This is the front half of a waitress robot's upper body, about 290 mm wide at the chest, a painted cover that is wiped daily and leaned against now and then but carries no tray load. Heights are above the floor: at 878 mm it stands on an ABS waistband, whose spigot is 19 mm high, about 175 wide and 63 deep in front of the shoulder line, and at the top it lies on a nylon neck spigot 200 wide, from 1,194 to 1,213 mm. A back half meets it at the shoulder line and must come off for service. Four of the back's six screws go into two nylon strips, 4 mm thick, which are glued inside this half's side edges from 900 to 1,100 mm; they reach 14 mm in front of the shoulder line and 24 mm behind it. The arms have flat inner faces 151 mm from the middle, and a steel bar 22 mm thick runs out to each of them on the shoulder line, at 1,148 mm, and ends there in a flange 59 mm wide. 150 are made a year.

The piece is a large, shallow, smooth shell, and 150 a year pay for a simple forming tool but not for an injection mould. I draw it from 4 mm ABS over a raised tool, which leaves about 3 mm of wall. ABS also bonds to the waistband and takes paint.

The shell ends at the shoulder line, where the body is widest, so it lifts off the tool without an undercut. The tool gives it the whole chest in one surface, with no seam in front.

Everything else is trimming. The edge stops 0.5 mm short of the shoulder line, and the back does the same, so two painted edges don't rub. Top and bottom also keep 0.5 mm. At the sides it is cut flat 150 mm from the middle, 1 mm from the arms, and that cut opens the shoulders for the arms' steel. The inside follows both spigots and the side strips with 0.1 mm for glue. It has no holes, and nothing is screwed through it.

CAD program (build123d, mm):

```python
"""Torso front."""

import functools
import math
from build123d import *

BAND_TOP = 878
TORSO_ROWS = [(860, 88, 65, 65, 2.0, 0), (895, 93, 68, 67, 2.0, 0), (950, 106, 74, 70, 2.1, 0), (1000, 120, 84, 76, 2.2, 3), (1035, 130, 92, 80, 2.2, 14),
              (1070, 138, 97, 83, 2.2, 24), (1105, 147, 91, 84, 2.2, 17), (1140, 167, 77, 80, 2.2, 4), (1168, 176, 62, 68, 2.2, 0), (1186, 164, 52, 58, 2.2, 0),
              (1199, 123, 47, 52, 2.1, 0), (1213, 72, 44, 47, 2.0, 0), (1224, 55, 43, 45, 2.0, 0)]
TORSO_WALL, TORSO_X, TORSO_TOP = 3, 151, 1213
SEAM_GAP = 0.5
ARM_GAP = 1
BUST_X, BUST_SPREAD = 62, 42
SIDES = (1, -1)  # left, right
FAR = 1000


def smooth(rows, count):
    """Rows at even steps, on curves that pass through the given ones and never overshoot them."""
    steps = [math.hypot(b[0] - a[0], max(abs(v - u) for u, v in zip(a[1:4], b[1:4]))) for a, b in zip(rows, rows[1:])]
    rates = [[(v - u) / h for u, v in zip(a, b)] for a, b, h in zip(rows, rows[1:], steps)]
    slopes = [rates[0], *([2 * p * q / (p + q) if p * q > 0 else 0 for p, q in zip(a, b)] for a, b in zip(rates, rates[1:])), rates[-1]]
    out = []
    for i in range(count):
        s, k = i * sum(steps) / (count - 1), 0
        while k < len(steps) - 1 and s > steps[k]:
            s, k = s - steps[k], k + 1
        t, h = s / steps[k], steps[k]
        out.append([(1 + 2 * t) * (1 - t) ** 2 * a + t * (1 - t) ** 2 * h * p + t * t * (3 - 2 * t) * b + t * t * (t - 1) * h * q for a, b, p, q in zip(rows[k], rows[k + 1], slopes[k], slopes[k + 1])])
    return out


def section(row, count, first):
    """Points round one level section, from the point number first."""
    z, half, front, back, full, bust, cx, cy = (*row, *(2, 0, 0, 0)[len(row) - 4:])
    points = []
    for k in range(first, first + count):
        c, s = math.cos(2 * math.pi * k / count), math.sin(2 * math.pi * k / count)
        r = (abs(c) ** full + abs(s) ** full) ** (-1 / full)
        x, y = half * r * c, (back if s > 0 else front) * r * s
        swell = min(s, 0) * bust * sum(math.exp(-((x - side * BUST_X) / BUST_SPREAD) ** 2) for side in SIDES)
        points.append(Vector(cx + x, cy + y + swell, z))
    return points


def body(rows, wall, levels, count, first=1):
    """A smooth solid through the rows; with a wall, the room that lies so far inside it."""
    grid = [section(row, count, first) for row in smooth(rows, levels)]
    wires = []
    for i, loop in enumerate(grid):
        low, high = grid[max(i - 1, 0)], grid[min(i + 1, levels - 1)]
        ways = [(high[k] - low[k]).cross(loop[(k + 1) % count] - loop[k - 1]).normalized() for k in range(count)]
        if i in (0, levels - 1):  # the ends stay level
            ways = [Vector(v.X, v.Y, 0) / (v.X ** 2 + v.Y ** 2) for v in ways]
        wires.append(Wire([Edge.make_spline([p + v * wall for p, v in zip(loop, ways)], periodic=True, parameters=list(range(count + 1)))]))
    return Solid.make_loft(wires)


def block(x=(-FAR, FAR), y=(-FAR, FAR), z=(-FAR, 2 * FAR)):
    return Solid.make_box(x[1] - x[0], y[1] - y[0], z[1] - z[0], Plane((x[0], y[0], z[0])))


@functools.cache
def chest(wall=0, side=1):
    return body(TORSO_ROWS, wall, 30, 32, 8 * side)


def torso_trim(side):
    """What is kept of the formed front (-1) or back (1)."""
    return block((ARM_GAP - TORSO_X, TORSO_X - ARM_GAP), sorted((side * SEAM_GAP, side * FAR)), (BAND_TOP + SEAM_GAP, TORSO_TOP - SEAM_GAP))


with BuildPart() as front:
    add(chest() & torso_trim(-1))
    add(chest(TORSO_WALL), mode=Mode.SUBTRACT)

result = front.part
```
